- Holds a toothed pulley on the end of its shaft, and keeps the belt from walking off on that side.
- Pulley: 78.35 mm over its teeth, 15 mm bore. Its outer face is the datum, and the shaft ends 0.5 below it.
- One M5 screw, head 8.5 across and 5 high, goes into the shaft's end.
- The belt's back runs at about 83 mm diameter.
- A cover lies 10.8 mm above the datum; the case wall is 64 mm from the axis.
- It turns with the pulley, up to 3,000 rpm, in a dry closed case.
- 400 a year, to be cheap.

A flat washer does both jobs, so nothing needs turning. It is laser-cut from 3 mm DC01 and zinc-plated; for 400 a year a blanking tool wouldn't pay.

The outside is 86. That stands 1.4 mm above the belt's back, so a wandering belt meets a full-height wall, and it stays far from the case.

The 5.5 mm hole lets the M5 screw through and leaves a seat under its head. Because the shaft ends 0.5 below the pulley's face, the disc bears on the pulley and draws it home.

Disc and head together are 8 mm high, which leaves 2.8 under the cover.

The model, in OpenSCAD:

```openscad
// Pulley disc.

$fn = 180;

clear_5 = 5.5;  // clearance hole for M5
pulley_disc = [86, clear_5, 0, 3];  // diameter, bore, start, end
eps = 0.01;

module ring(bore, d, start, end) {
    translate([0, 0, start])
        difference() {
            cylinder(d = d, h = end - start);
            translate([0, 0, -eps])
                cylinder(d = bore, h = end - start + 2 * eps);
        }
}

ring(pulley_disc[1], pulley_disc[0], pulley_disc[2], pulley_disc[3]);
```
